Behind the rear panel of a robot's base, ten leads must unplug so that any of them can be changed. Design the bracket that holds their sockets and comes out with the panel. x counts from the panel's centreline, z from the bench, depth from the panel's inner face. Two M3 studs stand 6 mm out of that face at x = −35, z = 76 and 96. The main connector and its nuts fill x −24 to 16, 12 mm deep. Air tubes run inward at x = 34 and beyond. Everything passes an opening from x −49 to 49 and z 18 to 156. The sockets snap into a 2 mm wall and need cut-outs, width by height, of 10 × 12 (four), 8 × 14 (four), 11 × 9 and 12 × 16 mm; each has a 1 mm lip all round and reaches 8 mm behind the wall. Their wired tails need space behind. Dry indoor use, 500 a year.

The sockets set the sheet at 2 mm, so I laser cut mild steel and bend it twice into a C. A short foot lies on the panel and ends at x = −28, clear of the main connector. A side runs inward, and the socket wall stands 76 mm from the panel, which leaves the tails 68 mm between the sockets and the panel, and 56 mm where the main connector stands.

The wall spans x −47 to 31, inside the opening and 3 mm short of the air tubes, and is 47 mm high. Two rows of five sockets at 14 mm pitch fit there, with at least 3 mm of steel between cut-outs and room for the lips. The first cut-out of each row lies straight in front of a stud, so a driver reaches the nuts through it before the sockets go in. Both cut-outs are 8 mm wide, so it must be a slim 5.5 mm nut driver, at most 7.5 mm across outside. The laser cuts openings of four sizes as easily as of one. Zinc plated.

CAD program (FreeCAD, mm):

```python
"""Plug bracket. Stands off the rear panel, and holds a socket for each lead of the harness.

x and z are the brief's. y grows toward the panel, whose inner face is at y = 180, so depth is 180 - y.
"""

import math
import FreeCAD as App
import Part
from FreeCAD import Vector

CLEAR = {3: 3.4, 4: 4.5, 5: 5.5, 6: 6.6, 8: 9}
SHEET = 2
BEND_R = 2
BOX_REAR = 180
PLUG_WALL_X, PLUG_WALL_Y, PLUG_WALL_Z, PLUG_FOOT_X = (-47, 31), 102, (62, 109), -28  # the bracket where the harness plugs into the rear panel
INLINE = {"power": (10, 12), "encoder": (8, 14), "control": (11, 9), "user": (12, 16)}
INLINE_ROWS = {76: ("J1 encoder", "user", "J4 power", "J3 power", "J1 power"), 96: ("J2 encoder", "J2 power", "J4 encoder", "control", "J3 encoder")}
INLINE_X, INLINE_PITCH = -35, 14
INLINE_AT = {lead: (INLINE_X + INLINE_PITCH * k, z) for z, row in INLINE_ROWS.items() for k, lead in enumerate(row)}
PLUG_STUDS = [(INLINE_X, z) for z in INLINE_ROWS]  # a driver reaches their nuts through the first cut-out of each row


def inline_kind(lead):
    return lead.split()[-1]


def inline_places(kind):
    return [place for lead, place in INLINE_AT.items() if inline_kind(lead) == kind]


def holes(places, d, y0, y1):
    return [Part.makeCylinder(d / 2, y1 - y0, Vector(x, y0, z), Vector(0, 1, 0)) for x, z in places]


def folded(z, corner, u_end, v_end):
    """Section of a sheet bent square: its outer corner, and where its two legs end."""
    u, v = corner
    du, dv = math.copysign(1, u_end - u), math.copysign(1, v_end - v)
    inner = (u + du * SHEET, v + dv * SHEET)
    cu, cv = inner[0] + du * BEND_R, inner[1] + dv * BEND_R  # centre of the bend

    def bend(r):
        middle = Vector(cu - du * r * math.sqrt(0.5), cv - dv * r * math.sqrt(0.5), z)
        return Part.Arc(Vector(cu, cv - dv * r, z), middle, Vector(cu - du * r, cv, z)).toShape()

    leg_u = Part.makePolygon([Vector(cu, v, z), Vector(u_end, v, z), Vector(u_end, inner[1], z), Vector(cu, inner[1], z)])
    leg_v = Part.makePolygon([Vector(inner[0], cv, z), Vector(inner[0], v_end, z), Vector(u, v_end, z), Vector(u, cv, z)])
    return Part.Face(Part.Wire(leg_u.Edges + [bend(BEND_R)] + leg_v.Edges + [bend(BEND_R + SHEET)]))


def inline_cutouts():
    cuts = []
    for kind, (width, height) in INLINE.items():
        for x, z in inline_places(kind):
            cuts.append(Part.makeBox(width, SHEET, height, Vector(x - width / 2, PLUG_WALL_Y, z - height / 2)))
    return cuts


(left, right), (low, high), middle = PLUG_WALL_X, PLUG_WALL_Z, (PLUG_WALL_Y + BOX_REAR) / 2
foot, wall = [
    folded(low, (left, y), end, middle).extrude(Vector(0, 0, high - low))
    for y, end in ((BOX_REAR, PLUG_FOOT_X), (PLUG_WALL_Y, right))
]
bracket = foot.fuse(wall).removeSplitter()
bracket = bracket.cut(inline_cutouts())
bracket = bracket.cut(holes(PLUG_STUDS, CLEAR[3], BOX_REAR - SHEET, BOX_REAR))

result = bracket
Part.show(result)
```
